- Turns with a shaft and slides a toy robot's leg 12 mm to and fro.
- Datum: the shaft's axis; Z outward from where its square end begins.
- Shaft end: 2.2 mm square, Z 0 to 2.9, corners slightly rounded by the Ø3 shaft. The crank is pressed on and stays on by itself.
- Gearbox wall: at Z −0.3, does not turn. The shaft floats endways by up to 0.3 mm, until a crank meets this wall.
- Leg: a wall from Z 3.2 to 4.8 with an upright slot 3.2 wide and long enough for the stroke. Keep within Z 7.
- Normal push on the leg: 4 N. If a child holds the leg, a clutch limits the shaft to 0.12 N·m.
- Speed: 90 rpm, greased at assembly only.
- Two per toy, 200,000 a year.

A 12 mm stroke means a throw of 6 mm. A held leg then loads the pin with 0.12 / 0.006 = 20 N at mid-stroke, five times the walking load, and with more near the ends; that sizes it.

The pin is Ø3, with 0.2 mm play in the slot, and 3 mm long: it passes the leg's 1.6 mm wall with 1.1 mm over. The 20 N acts about 1.1 mm from its root, which gives 8 MPa. With the crank 15° from an end of the stroke it is 20 / sin 15° = 77 N and 32 MPa, about half of acetal's yield of some 65 MPa; nearer the end only 0.2 mm of stroke is left, which the leg and the hand that holds it give. Acetal carries that, slides well in the slot with little grease, and lets pin and arm be one moulding.

The arm is 2.9 mm thick, as long as the shaft's square, and so stands 0.3 mm clear of both gearbox and leg while the shaft is centred. The shaft's float can use up either gap; the crank then touches only lightly, as spur gears don't push the shaft endways. A Ø6.6 hub leaves at least 1.7 mm of wall round the square. The hole is 2.15 mm, 0.05 mm tight, with a chamfer at its mouth to start the press. The gate goes on the hub's rim, because a stub on either face would rub.

The part in build123d (millimetres):

```python
"""Crank."""

from math import atan2, degrees, dist
from build123d import *

DRAFT = 1.0
SQUARE = 2.2
PRESS = 0.05
CRANK_THROW = 6
CRANK_PIN_D = 3


def poly(points, r=0):
    with BuildSketch() as sketch:
        with BuildLine():
            Polyline(*points, close=True)
        make_face()
        if r:
            fillet(sketch.vertices(), r)
    return sketch.sketch


def rect(x0, x1, y0, y1, r=0):
    return poly([(x0, y0), (x1, y0), (x1, y1), (x0, y1)], r)


def pad(x, y, width, height, r=0):
    return rect(x - width / 2, x + width / 2, y - height / 2, y + height / 2, r)


def circle(x, y, d):
    with BuildSketch() as sketch:
        with Locations((x, y)):
            Circle(d / 2)
    return sketch.sketch


def slot(a, b, width):
    with BuildSketch() as sketch:
        with Locations(((a[0] + b[0]) / 2, (a[1] + b[1]) / 2)):
            SlotCenterToCenter(dist(a, b), width, rotation=degrees(atan2(b[1] - a[1], b[0] - a[0])))
    return sketch.sketch


def post(outline, z0, z1, taper=DRAFT, edge=0):
    """The outline, true at z0, drawn in by the taper toward z1, where its edge may be rounded."""
    way = 1 if z1 > z0 else -1
    with BuildPart() as body:
        extrude(Pos(Z=z0) * outline, abs(z1 - z0), dir=(0, 0, way))
        if taper:
            draft([f for f in body.faces() if f.bounding_box().size.Z > 0.01], Plane((0, 0, z0), z_dir=(0, 0, way)), taper)
        if edge:
            fillet(body.edges().group_by(Axis.Z)[-1 if way > 0 else 0], edge)
    return body.part


def prism(outline, z0, z1):
    return post(outline, z0, z1, 0)


def square_bore(across, mouth, end):
    return prism(pad(0, 0, across, across), mouth, end) + post(pad(0, 0, across + 0.6, across + 0.6), mouth, mouth + (0.4 if end > mouth else -0.4), 45)


CRANK_W = 2.9

with BuildPart() as crank:
    extrude(slot((0, 0), (0, CRANK_THROW), 5) + circle(0, 0, 6.6), CRANK_W)
    add(post(circle(0, CRANK_THROW, CRANK_PIN_D), CRANK_W, CRANK_W + 3, 0, 0.5))
    add(square_bore(SQUARE - PRESS, 0, CRANK_W), mode=Mode.SUBTRACT)

result = crank.part
```
